In this vessel an ultrasonic atomiser turns peroxide solution into disinfecting fog; 300 are needed a year. It closes against the underside of a flat lid (the datum) with a 2 mm silicone gasket of 73 by 81 mm, and four M4 screws at 46 mm radius pull it up; a fog pipe hangs 33.5 mm down through the lid, with the splash plate under its foot, and must stay clear of the liquid. The atomiser, a head 62 mm wide and 25 high on a 4 mm boss, needs 35 mm of liquid above it; its M10 × 1 neck, 20 mm long, goes through the bottom in the middle, with those of a drain valve and an inlet 27 mm either side. A level sensor outside reads through at most 10 mm of wall, and 170 mm of height is free.

The vessel must resist peroxide, and the screwed necks want thick material. I turn the chamber from polypropylene rod, which resists the solution and needs no mould at 300 a year.

Inside it is 72 mm wide, 5 mm clear round the atomiser, and 130 deep. Atomiser and liquid take 4 + 25 + 35 = 64 mm, so the surface stays 32.5 mm below the fog pipe's splash plate.

The floor is 20 mm thick, so the three M10 × 1 threads hold the necks over their whole length. Drain and inlet open under the atomiser's head, where its boss leaves 4 mm for the liquid to flow. The 4 mm wall is thin enough for the level sensor.

At the mouth a flange, 104 mm wide and 10 thick, has four 4.5 mm holes. A recess 1.6 mm deep holds the gasket and limits its squeeze to a fifth.

The model, in FreeCAD:

```python
"""Fog chamber."""

import math
import FreeCAD as App
import Part
from FreeCAD import Vector

CLEAR = {3: 3.4, 4: 4.5, 5: 5.5, 6: 6.6, 8: 9}  # ISO 273, medium
LEAD_IN = 0.5
CHAMBER_D = 80
CHAMBER_H = 150
CHAMBER_WALL = 4
CHAMBER_FLOOR = 20
CHAMBER_FLANGE = (104, 10)
CHAMBER_SCREW_R = 46
GASKET_SEAT = (82, 1.6)
CHAMBER_PORT_X = 27


def polar(r, bearing):
    return r * math.sin(math.radians(bearing)), -r * math.cos(math.radians(bearing))


def pair(x, y):
    return [(x, y), (-x, y)]


def ring(r, count, start=0):
    return [polar(r, start + 360 * k / count) for k in range(count)]


def drill(solid, places, d, depth):
    """Holes in the solid, from each place against its z."""
    return solid.cut([Part.makeCylinder(d / 2, depth, Vector(x, y, z - depth)) for x, y, z in places])


CHAMBER_SCREWS = ring(CHAMBER_SCREW_R, 4)


def shaft(stages, start=0):
    """A shaft from its stages (diameter, end), each smaller than the last, with a lead-in on each."""
    solids = []
    for d, end in stages:
        stage = Part.makeCylinder(d / 2, end - start, Vector(0, 0, start))
        rim = [e for e in stage.Edges if e.CenterOfMass.z > end - LEAD_IN]
        solids.append(stage.makeChamfer(LEAD_IN, rim))
        start = end
    return solids[0].multiFuse(solids[1:]).removeSplitter()


CHAMBER_BORE = CHAMBER_D - 2 * CHAMBER_WALL
CHAMBER_STAGES = [CHAMBER_FLANGE, (CHAMBER_D, CHAMBER_H)]  # drawn mouth down
CHAMBER_TAPS = {10: [(0, 0), *pair(CHAMBER_PORT_X, 0)]}

chamber = shaft(CHAMBER_STAGES)
chamber = chamber.cut(Part.makeCylinder(CHAMBER_BORE / 2, CHAMBER_H - CHAMBER_FLOOR))
chamber = chamber.cut(Part.makeCylinder(GASKET_SEAT[0] / 2, GASKET_SEAT[1]))
chamber = drill(chamber, [(*p, CHAMBER_H) for p in CHAMBER_TAPS[10]], 10, CHAMBER_FLOOR)
chamber = drill(chamber, [(*p, CHAMBER_FLANGE[1]) for p in CHAMBER_SCREWS], CLEAR[4], CHAMBER_FLANGE[1])

result = chamber
Part.show(result)
```
